The belt pulley must turn a spindle that slides up and down through it. You design the hub between them. Heights are from the lower bearing's underside.

- Two ball bearings, 80 x 125 x 22 mm, at 0 and 172.
- Pulley: 82 mm bore from 70 to 145, with a 14 x 9 mm key. Below 70 it is hollow, 180 mm wide.
- Spindle: splines 8 x 52 x 60 x 10. Raised, they reach from -42 to 295. The spindle drops 240 mm from there.
- A seal below rises to -51.

Torque is 220 N m, 440 at starting, at 460 rpm. The belts pull with up to 5 kN. The spindle slides under load, with oil dripping on from above. Pulley and upper bearing go on from the top. 30 a year.

When the spindle is fully down, its splines end at 55 mm. So the hub's splines must sit low: I run them from -35 to 50 mm, 85 mm long, and they stay fully engaged over the whole stroke. Above them the bore opens to 63 mm, which saves broaching and lets the oil run down.

At 440 N m the flanks carry about 6 MPa, low enough to slide. They are hardened against wear, which is why the hub is 42CrMo4. It is turned from thick tube, broached, then ground on its seats.

Outside, a 92 mm collar parts the lower bearing from the pulley. Above it the seats step down to 82 and 80 mm, so pulley and upper bearing pass on from the top. But the last step is only 1 mm high, and the bearing's inner ring has a corner radius of 1.1 mm, so its face would find no stop there. The bearing therefore stands on a steel spacer ring, a separate piece to be made with the hub. It slides onto the 82 mm seat after the pulley and is 90 mm outside and 27 mm long. The seat ends at 171 mm, 1 mm below the bearing, so the inner ring meets the spacer and not the step, even if pulley or spacer is a little short. The 63 mm key seat leaves 4 mm of wall over the wide bore. As a tube of that wall, the hub sees about 16 MPa at starting torque.

The model, in CadQuery:

```python
"""Spline hub, from its lower end, which lies 35 mm below the lower bearing's underside. The constants give heights in the machine, where that underside is at 1730."""

import cadquery as cq

PULLEY_Z = 1755
HUB_BEARING = (80, 125, 22)
HUB_BEARING_ZS = (1730, 1902)
HUB_Z = 1695
HUB_TOP = 1926
HUB_SPLINE_L = 85
PULLEY_SEAT = 82
SPLINES, SPLINE_CORE, SPLINE_D, SPLINE_W = 8, 52, 60, 10  # 8 x 52 x 60 x 10
KEYS = {30: (8, 7, 4), 32: (10, 8, 5), 42: (12, 8, 5), 45: (14, 9, 5.5), 50: (14, 9, 5.5), 55: (16, 10, 6), 60: (12, 8, 5), 82: (14, 9, 5.5)}


def half_section(outside, inside, edge=1.0):
    """The corners of the profile that is revolved about Z. Steps rise from z = 0 as (diameter, length); square outer corners are chamfered."""

    def side(steps):
        z, points = 0, []
        for diameter, length in steps:
            points += [(diameter / 2, z), (diameter / 2, z + length)]
            z += length
        return points

    loop = [cq.Vector(r, z) for r, z in side(outside) + side(inside)[::-1]]
    corners = []
    for before, p, after in zip(loop[-1:] + loop, loop, loop[1:] + loop[:1]):
        come, go = p - before, after - p
        if come.cross(go).z > 0:
            size = min(edge, come.Length * 0.3, go.Length * 0.3)
            corners += [p - come.normalized() * size, p + go.normalized() * size]
        else:
            corners.append(p)
    return [(p.x, p.y) for p in corners]


def key_seat(d, middle, length):
    """A round-ended key seat on the +x side of the shaft."""
    width, _, depth = KEYS[d]
    return cq.Workplane("YZ", origin=(d / 2 - depth, 0, middle)).slot2D(length, width, 90).extrude(depth + 1)


PULLEY_RECESS, SPLINE_REACH = (180, 45), SPLINE_D / 2 + 0.2
PULLEY_SHOULDER = PULLEY_Z + PULLEY_RECESS[1]
PULLEY_KEY = (PULLEY_SHOULDER + 38 - HUB_Z, 63)
SEAT_GAP = 1  # from the pulley's seat up to the upper bearing, which stands on a spacer ring

(bore, _, width), (low, high) = HUB_BEARING, HUB_BEARING_ZS
outside = [
    (bore - 2, low - HUB_Z),
    (bore + 0.01, width),
    (92, PULLEY_SHOULDER - low - width),
    (PULLEY_SEAT - 0.03, high - SEAT_GAP - PULLEY_SHOULDER),
    (bore + 0.01, HUB_TOP - high + SEAT_GAP),
]
inside = [(SPLINE_CORE + 0.2, HUB_SPLINE_L), (SPLINE_D + 3, HUB_TOP - HUB_Z - HUB_SPLINE_L)]

hub = cq.Workplane("XZ").polyline(half_section(outside, inside)).close().revolve(360, (0, 0, 0), (0, 1, 0))

slot = cq.Workplane("XY").rect(2 * SPLINE_REACH, SPLINE_W).extrude(HUB_SPLINE_L + 2)
for i in range(SPLINES // 2):
    hub = hub.cut(slot.rotate((0, 0, 0), (0, 0, 1), i * 360 / SPLINES))

hub = hub.cut(key_seat(PULLEY_SEAT, *PULLEY_KEY))

result = hub
```
